Pruning shears are opened by a coil spring shut inside two telescoping cups. This is the outer cup. Lengths run from the centre of its own round end.

- Seat in the lower handle: spherical, 6.45 mm radius; the cup rocks 21° in it.
- Centre of the inner cup's round end: 17.4 mm away with the tool shut, 37.0 mm open.
- Inner cup: 8.4 mm outside, with a 9.0 mm collar 0.8 mm long at its rim, 19.4 mm from its own centre.
- Shut, the upper handle's pocket floor is 22.1 mm away. At least 1 mm must stay free there, so that the shears' anvil remains the stop.
- Spring: 7 mm across, 33 N at most.
- The cups must not part when the tool is taken apart.
- Rain, grit, bare fingers; 100,000 a year.

Length is the main choice: long enough to guide when open, short enough never to bottom. With its rim 20.9 mm from the centre, the sleeve keeps 1.2 mm free when shut and overlaps the inner cup by 20.9 + 19.4 - 37.0 = 3.3 mm when open.

It is a cup of C10C steel, extruded cold and ironed, then nickel plated. The wall is 0.75 mm and the outside 10.6 mm, stepping to 10.8 at the mouth. The bore is 9.1 mm, a running fit on the collar, and under three diameters deep, which suits extrusion.

The closed end is part of a ball of 6.3 mm radius, so it rocks in its seat. After spring and inner cup are in, the mouth is rolled inward by 0.3 mm. That leaves 8.5 mm, which passes the inner cup's body but catches its collar 1.2 mm beyond the open position.

CAD program (FreeCAD, mm):

```python
"""Spring sleeve. As set: its lip is rolled in behind the inner cup's collar."""

from math import atan2, cos, sin, sqrt

import FreeCAD as App
import Part
from FreeCAD import Vector

BALL_R = 6.3
BALL_FLAT = 0.3
KNEE_R = 1.5
SLEEVE_D, SLEEVE_STEP_AT, SLEEVE_STEP = 10.6, 9.1, 0.1  # the outside steps out, by this much in radius, to a thicker mouth
SLEEVE_T = 0.75
SLEEVE_RIM = 20.9
LIP = 0.3
LIP_RAMP = 0.6
LIP_LAND = 0.8


def bullet(side, wall=0):
    """A rod whose end is part of a ball about the origin, with a small flat. side: its outline (r, z) from there up. With a wall, the room inside it."""
    ball, side = BALL_R - wall, [(r - wall, z) for r, z in side]
    flat, knee_r = BALL_FLAT - ball, KNEE_R - wall
    # the knee's centre, from which it touches both the ball and the side
    x = side[0][0] - knee_r
    z = -sqrt((ball - knee_r) ** 2 - x**2)
    k = ball / (ball - knee_r)
    a = atan2(z, x) / 2  # halfway round the knee

    flat_end = Vector(sqrt(ball**2 - flat**2), 0, flat)
    knee_start = Vector(x * k, 0, z * k)
    knee_end = Vector(side[0][0], 0, z)
    ball_arc = Part.Arc(flat_end, Vector(x, 0, -sqrt(ball**2 - x**2)), knee_start)
    knee_arc = Part.Arc(knee_start, Vector(x + knee_r * cos(a), 0, z + knee_r * sin(a)), knee_end)
    lines = Part.makePolygon(
        [knee_end]
        + [Vector(r, 0, h) for r, h in side]
        + [Vector(0, 0, side[-1][1]), Vector(0, 0, flat), flat_end]
    )
    outline = Part.Wire([ball_arc.toShape(), knee_arc.toShape()] + lines.Edges)
    return Part.Face(outline).revolve(Vector(0, 0, 0), Vector(0, 0, 1), 360)


def mouth(r, step, rim, land):
    """The outline of a shell's mouth, which steps in or out to a land."""
    return [(r, rim - land - LIP_RAMP), (r + step, rim - land), (r + step, rim)]


r, wide = SLEEVE_D / 2, SLEEVE_D / 2 + SLEEVE_STEP
sleeve = bullet(
    [(r, SLEEVE_STEP_AT), (wide, SLEEVE_STEP_AT + SLEEVE_STEP), *mouth(wide, -LIP, SLEEVE_RIM, LIP_LAND)]
).cut(bullet(mouth(r, -LIP, SLEEVE_RIM, LIP_LAND), SLEEVE_T))

result = sleeve
Part.show(result)
```
